Design the front of the camera head. It carries two cameras and a microphone and closes the head against rain.

Axes: x from the centreline, y rearward from the foremost plane allowed, z up from the floor.
- Head covers: front edge at y 26, walls 2.5, outline 182 wide, z 609 to 795. A foam strip 5 wide and 4 thick seals inside them, squeezed to about 2.7.
- Lens rings: 48 across, 9 long, at (±37, 714), seated at y 14.
- Camera boards: behind them, front at y 36, holes on a 34 mm square.
- Microphone: 9.7 across, 5 long, at (0, 758), front at y 9.
- Carrier plate: front at y 54, 3.4 holes at (±46, 660) and (±46, 762).

A hand may press the front up or down with 23 N before the tilt drive slips. 100 a year.

So many seats at different depths would take several brackets. Sintered PA12 makes them in one piece, and the front is then smoothed and painted.

The front is 2.5 mm thick and gently bowed. It ends at y 21, which leaves a 5 mm shadow groove before the covers, so a small mismatch doesn't show. From there a tongue, set in 5.3 mm, runs under the covers. Less their 2.5 mm wall, that leaves roughly the gap the foam needs. A small upstand behind the foam leads any seepage down.

The lens rings sit in 48.3 mm pockets. Each camera has four posts, two for screws and two with pins that place it.

Four legs, 8 mm thick, reach back to the carrier. If 23 N bends them over about 50 mm, each sees about 6 MPa.

The part in CadQuery (millimetres):

```python
"""Head face."""

import cadquery as cq

PRINT_WALL = 2.5
HEAD = [(26, 91, 631, 795, 71, 609), (78, 90, 626, 786, 66, 602), (138, 87, 624, 769, 58, 599), (198, 80, 627, 744, 50, 606),
        (250, 70, 639, 716, 41, 622), (284, 55, 655, 697, 33, 641), (301, 34, 670, 683, 23, 662)]  # y, half width, crease z, top z, floor half width, floor z
FACE_Y = 1
FACE_R = 480
EYE_X = 37
EYE_Z = 714
EYE_BEZEL_R = 24
TONGUE_INSET = 5.3
TONGUE_Y = 32.4
UPSTAND = 1.2
MICROPHONE_Z, MICROPHONE_Y, MICROPHONE = 758, 9, (9.7, 5)
CAMERA_PITCH = 34
HEAD_CAMERA_Y = 36
BEZEL_SEAT_Y = 14
THIN_T = 2
CRADLE_Y = 54
FACE_SCREWS = [(x, z) for z in (660, 762) for x in (-46, 46)]
EYES = [(-EYE_X, EYE_Z), (EYE_X, EYE_Z)]


def posts(places, y, d, z0, z1):
    """Round bosses at (x, z) places, from z0 to z1 forward of y."""
    return cq.Workplane("XZ", origin=(0, y - z0, 0)).pushPoints(places).circle(d / 2).extrude(z1 - z0)


def head_arch(half, z0, z1, out=(0, 0), drop=0):
    """Sides and top of one head section: flanks with a little draft, round shoulders, a slight crown. out grows it sideways and upward.

    Returns the points of the spline and its end tangents."""
    h = z1 - z0
    side = [(half, z0 - drop, 1, 0), (half - 0.007 * h, z0 + 0.3 * h, 1, 0), (half - 0.014 * h, z0 + 0.6 * h, 1, 0.1),
            (0.94 * half, z0 + 0.88 * h, 0.9, 0.9 - 0.25 * h / half), (0.7 * half, z0 + 0.99 * h, 0.3, 1), (0.25 * half, z1, 0, 1)]
    side = [(x + u * out[0], z + v * out[1]) for x, z, u, v in side]
    poles = side + [(-x, z) for x, z in side[::-1]]

    def blend(i, weights):
        return tuple(sum(w * pole[k] for w, pole in zip(weights, poles[i:i + 3])) for k in (0, 1))

    points = [poles[0], blend(1, (1 / 4, 7 / 12, 1 / 6))]
    points += [blend(i, (1 / 6, 2 / 3, 1 / 6)) for i in range(2, 8)]
    points += [blend(8, (1 / 6, 7 / 12, 1 / 4)), poles[-1]]
    tangents = [(3 * (b[0] - a[0]), 3 * (b[1] - a[1])) for a, b in (poles[:2], poles[-2:])]
    return points, tangents


def face_outline(y, inset):
    _, half, crease, top, keel, floor = HEAD[0]
    points, tangents = head_arch(half, crease, top, (-inset, -inset), -0.3 * inset)
    x, z = keel - 0.4 * inset, floor + 0.9 * inset
    return (
        cq.Workplane("XZ", origin=(0, y, 0))
        .spline(points, tangents=tangents, parameters=[float(i) for i in range(len(points))], scale=False)
        .lineTo(-x, z)
        .lineTo(x, z)
        .close()
    )


def face_drum(inset):
    return cq.Workplane("YZ", origin=(-150, FACE_Y + FACE_R, 700)).circle(FACE_R - inset).extrude(300)


back = HEAD[0][0]
body = face_outline(back - 5, 0).extrude(30).intersect(face_drum(0))
body = body.faces("<Y").edges().fillet(3)

# the shadow groove, and a tongue under the shells
body = body.union(face_outline(back - 5, TONGUE_INSET).extrude(-(TONGUE_Y - back + 5)))

# an upstand backs the gasket and leads any seepage down to drain holes in the lower head cover
above_crease = cq.Workplane("XY", origin=(0, 0, HEAD[0][2] + 5)).box(300, 300, 300, centered=(True, True, False))
body = body.union(face_outline(TONGUE_Y, TONGUE_INSET - UPSTAND).extrude(UPSTAND).intersect(above_crease))

body = body.cut(face_outline(TONGUE_Y + 1, TONGUE_INSET + THIN_T).extrude(40).intersect(face_drum(PRINT_WALL)))

body = (
    body.union(posts(EYES, BEZEL_SEAT_Y, 62, -2, 10.5))
    .cut(posts(EYES, BEZEL_SEAT_Y, 2 * EYE_BEZEL_R + 0.3, 0, 20))
    .cut(posts(EYES, BEZEL_SEAT_Y, 24, -3, 1))
)
for x, z in EYES:
    body = body.cut(cq.Solid.makeCone(25, 32, 7, cq.Vector(x, FACE_Y + 6, z), cq.Vector(0, -1, 0)))

# Four posts behind a lens for a 38 mm board camera: two take screws, two end in pins.
for x, z in EYES:
    corners = [(x + i * CAMERA_PITCH / 2, z + j * CAMERA_PITCH / 2) for j in (-1, 1) for i in (-1, 1)]
    body = (
        body.union(posts(corners, HEAD_CAMERA_Y, 5.5, 0, HEAD_CAMERA_Y - BEZEL_SEAT_Y - 1))
        .union(posts(corners[1:3], HEAD_CAMERA_Y, 2.1, -2.5, 0))
        .cut(posts(corners[::3], HEAD_CAMERA_Y, 1.7, 0, 7))
    )

microphone_place = [(0, MICROPHONE_Z)]
body = (
    body.union(posts(microphone_place, MICROPHONE_Y, MICROPHONE[0] + 4, -4, 3))
    .cut(posts(microphone_place, MICROPHONE_Y, MICROPHONE[0] + 0.3, -4, 0))
    .cut(posts(microphone_place, MICROPHONE_Y, 3, 0, 8))
    .cut(posts(microphone_place, MICROPHONE_Y, 8, 3, 8))
)

legs = posts(FACE_SCREWS, CRADLE_Y, 8, 0, CRADLE_Y).intersect(face_drum(1))
body = body.union(legs).cut(posts(FACE_SCREWS, CRADLE_Y, 2.3, 0, 9))

result = body
```
